- Carries the depth camera that looks out of the front of an indoor robot, low above the floor.
- Datum: the camera's back face, upright, and the top of the steel base plate.
- Camera: 90 × 25 × 25 mm, 72 g, its axis 24 mm above the plate. Two M3 threads in its back, 45 mm apart, take screws no deeper than 3 mm. Its cable socket starts 33.5 mm to one side of the middle.
- Base plate: two M4 threads, 36 mm apart, 15 mm behind the camera's back.
- A motor driver's case begins 27.5 mm behind that back face.
- The four lenses must stay within 0.5 mm of their ports in a front window.
- Knocks up to 10 g. Dry interior. 1,000 a year.

A plain angle does the job: one upright wall for the camera and one foot for the plate. It is laser-cut from 2 mm 5052 aluminium and bent once.

The thickness follows from the camera's threads. An M3 × 5 screw through 2 mm goes in by exactly the 3 mm allowed.

The wall is 60 mm wide, so it ends 30 mm from the middle and leaves the cable socket free by 3.5 mm. It is 35 mm high, with its holes at 24 mm. The foot reaches back 24 mm and stays 3.5 mm short of the driver.

Clearance holes of 4.5 mm in the foot and 3.4 mm in the wall let the camera shift by 0.25 + 0.2 = 0.45 mm. They also let it turn: the foot's screws are 36 mm apart, and the lenses are 15 + 25 = 40 mm ahead of them. Shift and turn together move the lenses sideways by up to 0.25 × √(1 + (40/18)²) + 0.2 = 0.81 mm. That is 0.31 mm more than the ports allow.

So the foot's screws must be tightened with the camera centred and squared in a gauge, which locates on the base plate as the window does. The wall's holes then leave 0.2 × 34 / 22.5 = 0.3 mm up or down at the outer lenses, 34 mm from the middle. That stays within the 0.5 mm at the ports, before bending tolerance and the window's own play.

At 10 g the camera pulls with 7 N. On a 24 mm lever that is about 4 MPa at the bend.

The part in OpenSCAD (millimetres):

```openscad
// Camera bracket.

$fn = 96;
eps = 0.01;

// ISO 273 medium
CLEAR_3 = 3.4;
CLEAR_4 = 4.5;
WINDOW_Z = 59;
BASE_Z = 30;
BASE_T = 5;
BASE_TOP = BASE_Z + BASE_T;

CAMERA_PITCH = 45;
// the sheet; the foot's end and its screws, from the wall's front face
ANGLE_T = 2;
ANGLE_FOOT = 24;
ANGLE_SCREW = 15;
CAMERA_ANGLE_W = 60;
CAMERA_ANGLE_H = 35;
CAMERA_ANGLE_PITCH = 36;
TIP_R = 3;

// A rectangle from the origin, with that radius at the origin's corner.
module bend_side(size, r) {
    hull() {
        translate([r, r]) circle(r);
        translate([r, 0]) square([size.x - r, size.y]);
        translate([0, r]) square([size.x, size.y - r]);
    }
}

// The section of a bent sheet, with an inside radius of one thickness.
module bent(t, foot, height) {
    difference() {
        bend_side([foot, height], 2 * t);
        translate([t, t]) bend_side([foot, height], t);
    }
}

// The outline of a leg that runs toward +Y, with its tip's corners rounded.
module leg(width, length) {
    hull() {
        translate([-width / 2, -eps]) square([width, length - TIP_R + eps]);
        for (side = [1, -1])
            translate([side * (width / 2 - TIP_R), length - TIP_R]) circle(TIP_R);
    }
}

// A bent bracket: its foot runs toward +Y from the face of its wall.
// screw: the diameter of the foot's two holes; holes: [x, height, diameter] in the wall.
module angle(width, height, pitch, screw, holes) {
    difference() {
        intersection() {
            rotate([90, 0, 90])
                linear_extrude(width + 2 * eps, center = true)
                    bent(ANGLE_T, ANGLE_FOOT, height);
            linear_extrude(2 * (height + eps), center = true)
                leg(width, ANGLE_FOOT);
            rotate([90, 0, 0])
                linear_extrude(2 * (ANGLE_FOOT + eps), center = true)
                    leg(width, height);
        }
        for (side = [1, -1])
            translate([side * pitch / 2, ANGLE_SCREW, -eps])
                cylinder(d = screw, h = ANGLE_T + 2 * eps);
        for (hole = holes)
            translate([hole[0], ANGLE_T / 2, hole[1]])
                rotate([90, 0, 0])
                    cylinder(d = hole[2], h = ANGLE_T + 2 * eps, center = true);
    }
}

angle(CAMERA_ANGLE_W, CAMERA_ANGLE_H, CAMERA_ANGLE_PITCH, CLEAR_4,
      [for (side = [1, -1]) [side * CAMERA_PITCH / 2, WINDOW_Z - BASE_TOP, CLEAR_3]]);
```
